An infrared beacon in a robot vacuum's dock guides the robot home through an opening that has to be closed against dust and fingers without blocking the beam. The opening is 40 × 12 mm with 2.5 mm corners, in a 2.5 mm ABS wall that leans by 0.6 degrees; from its centre, a shelf lies 8.5 mm below on the inside, other slits begin 25.8 mm to each side, and the beacon, with a lens 5 mm across, stands 6.5 mm behind the wall's front face. The window goes in from behind, should lie flush in front, and is needed 60,000 times a year.

Polycarbonate can be tinted dark to the eye and still pass infrared, and it stands a poke from a finger, so I mould the window in that.

A plug of 39.8 × 11.8 mm fills the opening with 0.1 mm all round. Its face leans with the wall and ends flush. Behind the wall a flange of 44 × 16 mm, 1.4 mm thick, stops it from being pushed out and gives a hidden face for the adhesive. It ends 0.5 mm above the shelf and 3.8 mm short of the slits.

A solid plug would be 3.9 mm thick. I hollow it from behind over 36 × 8 mm, which leaves a pane of 1.8 mm: it absorbs less of the beam and shrinks without sink marks. The flange's back stays 2.6 mm clear of the beacon.

The part in build123d (millimetres):

```python
"""Beacon window. It looks along -y, with z up. The opening's centre is at x = 0, z = 95, where the wall's front face lies at y = 150; that wall is the back of the dock's niche."""

from functools import cache
from build123d import *

WALL = 2.5
DRAFT = 1
DEEP_DRAFT = 0.6
NICHE_HALF = 73
NICHE_Y = 151
NICHE_TOP = 120
BEACON = (40, 12, 95)


def rect(x0, x1, y0, y1, r=0):
    with BuildSketch() as s:
        with Locations(((x0 + x1) / 2, (y0 + y1) / 2)):
            RectangleRounded(abs(x1 - x0), abs(y1 - y0), r) if r else Rectangle(abs(x1 - x0), abs(y1 - y0))
    return s.sketch


def prism(sketch, z0, z1, taper=DRAFT, on=Plane.XY):
    """The sketch, laid at z0 and extruded to z1; it narrows toward z1 by the taper."""
    way = 1 if z1 > z0 else -1
    solid = Solid.extrude(sketch.face().moved(Pos(0, 0, z0)), (0, 0, z1 - z0))
    if taper:
        walls = [f for f in solid.faces() if abs(f.normal_at().Z) < 0.5]
        solid = solid.draft(walls, Plane((0, 0, z0), z_dir=(0, 0, way)), taper)
    return solid.moved(Location(on))


def cut(*tools):
    add(list(tools), mode=Mode.SUBTRACT)


def fuse(*solids):
    add(list(solids))


def along_y(sketch, y0, y1, taper=0):
    """A sketch in x and z, extruded along y."""
    return prism(sketch, -y0, -y1, taper, Plane.XZ)


def window(width, height, u, v, r=0):
    return rect(u - width / 2, u + width / 2, v - height / 2, v + height / 2, r)


def both(a, b):
    """What two solids share."""
    return Compound(a.intersect(b).solids()).solid()


def niche(grow):
    return prism(rect(-NICHE_HALF - grow, NICHE_HALF + grow, 100, NICHE_Y + grow), 0, NICHE_TOP + grow, DEEP_DRAFT)


def beacon_plan(grow=0):
    return window(BEACON[0] + 2 * grow, BEACON[1] + 2 * grow, 0, BEACON[2], 2.5 + grow)


@cache
def make_beacon_window():
    with BuildPart() as p:
        add(both(along_y(beacon_plan(-0.1), 140, 160), niche(WALL + 1.4)))
        fuse(both(along_y(beacon_plan(2), 140, 160), niche(WALL + 1.4)).cut(niche(WALL)))
        cut(niche(0), along_y(beacon_plan(-2), 140, 160).cut(niche(1.8)))
    return p.part


result = make_beacon_window()
```
